Two uprights carry the tilting cradle of a racket-swinging robot. Heights are from the upright's foot, which stands on a 20 mm wide frame tube.

Gusset plates on two opposite faces are fixed by 3.2 mm rivets at 10 and 35 mm. All other fastenings are M4 bolts passing through the remaining two faces: a side stay at 220 mm, rocker pivots at 305 and 405 mm, and on one upright a slotted plate at 365 mm. Each pivot clamps a 16 mm flange against the face.

When the racket stops after a serve, the pivots push the upright sideways, in the stay's plane: 280 N at the upper one and 150 N the opposite way at the lower. A runaway stroke gives 3.6 times that; the upright may then bend but must not let go. Four a year, no welding.

The stay holds the upright at 220 mm, and the part above it is a cantilever. The moment at the stay's bolt is 280 × 0.185 − 150 × 0.085 = 39 N m.

A 20 x 20 x 1.5 mm tube of 6063-T6 matches the frame tube below and gives the 16 mm flanges a full seat. The bolt holes lie on the neutral axis for this bending, which leaves about 633 mm³ and a stress of 62 MPa. A runaway brings 141 N m, by the same sum about 220 MPa. That is past the yield of 170 and even the tensile strength of 215, but the tube yields right through before it breaks. Its plastic modulus is about 750 mm³, which carries 128 N m at the yield stress, and about 150 N m once the outer walls reach their tensile strength. So the upright may take a set but doesn't let go; it must be inspected, and replaced if it is bent. I accept that for a fault.

It is sawn 427 mm long, 22 mm beyond the top pivot. Rivet holes of 3.3 mm go through one pair of walls. The bolt holes are 4.5 mm through the other pair, each opened to 6.1 mm in one wall for a crush sleeve, so that the pivots can be clamped hard. Both uprights are drilled in the same jig.

The model, in build123d:

```python
"""Post. It lies along x, which gives heights above the floor: its foot is at x = 185, so take 185 off for heights from the foot."""

import math
from build123d import *

X, Y, Z = Vector(1, 0, 0), Vector(0, 1, 0), Vector(0, 0, 1)


def sin(degrees):
    return math.sin(math.radians(degrees))


def cos(degrees):
    return math.cos(math.radians(degrees))


TUBE, TUBE_WALL = 20, 1.5
CLEAR = {2: 2.4, 3: 3.4, 4: 4.5, 5: 5.5}
RIVET_HOLE = 3.3
CRUSH_TUBE = {4: (6, 0.8), 5: (8, 1.2)}  # outside and wall of the crush sleeves for M4 and M5
CRUSH_HOLE = {d: outside + 0.1 for d, (outside, _) in CRUSH_TUBE.items()}
REAR_BAR_Z = 150
PLATE_Z, PLATE_T = REAR_BAR_Z + TUBE / 2, 5
PLATE_TOP = PLATE_Z + PLATE_T
BEAM_Z = PLATE_TOP + TUBE / 2
BEAM_TOP = BEAM_Z + TUBE / 2
GUSSET_RIVETS = (20, 45)
ROCKER_Z = (490, 590)
POST_TOP = 612
QUADRANT_BOLT_Z = 550
TRESTLE_BOLT_Z = 405
WAYS = {"X": X, "Y": Y, "Z": Z}


def drill(at, way, d, depth):
    """A flat-ended hole in the piece that is being built."""
    add(Solid.make_cylinder(d / 2, depth, Plane(at, z_dir=way)), mode=Mode.SUBTRACT)


def side_of(way):
    return WAYS[way[-1]] * (-1 if way[0] == "-" else 1)


def drill_square(size, drilled):
    """A hole is (x, way, d), and its y if that isn't 0: "Y" and "Z" go right through, "+Y" or "-Z" through that wall only."""
    for x, way, d, *y in drilled:
        drill(Vector(x, sum(y)) + side_of(way) * size / 2, -side_of(way), d, size if len(way) == 1 else size / 2)


def square(size, wall, start, end, drilled=(), mitres=(0, 0)):
    """Square tube (or bar, with no wall) along x."""
    with BuildPart() as part:
        with BuildSketch(Plane.YZ.offset(start - size)):
            Rectangle(size, size)
            if wall:
                Rectangle(size - 2 * wall, size - 2 * wall, mode=Mode.SUBTRACT)
        extrude(amount=end - start + 2 * size)
        split(bisect_by=Plane((start, 0, 0), z_dir=(cos(mitres[0]), -sin(mitres[0]), 0)), keep=Keep.TOP)
        split(bisect_by=Plane((end, 0, 0), z_dir=(cos(mitres[1]), -sin(mitres[1]), 0)), keep=Keep.BOTTOM)
        drill_square(size, drilled)
    return part.part


def sleeved(places, side, size=4, *y):
    """Bolt holes through a tube; the wall on that side is opened for a crush sleeve."""
    return [hole for x in places for hole in ((x, side[-1], CLEAR[size], *y), (x, side, CRUSH_HOLE[size], *y))]


def rivets(places, way):
    return [(x, way, RIVET_HOLE) for x in places]


POST = (TUBE, TUBE_WALL, BEAM_TOP, POST_TOP, [*rivets([BEAM_Z + r for r in GUSSET_RIVETS], "Z"), *sleeved((TRESTLE_BOLT_Z, *ROCKER_Z, QUADRANT_BOLT_Z), "+Y")])

result = square(*POST)
```
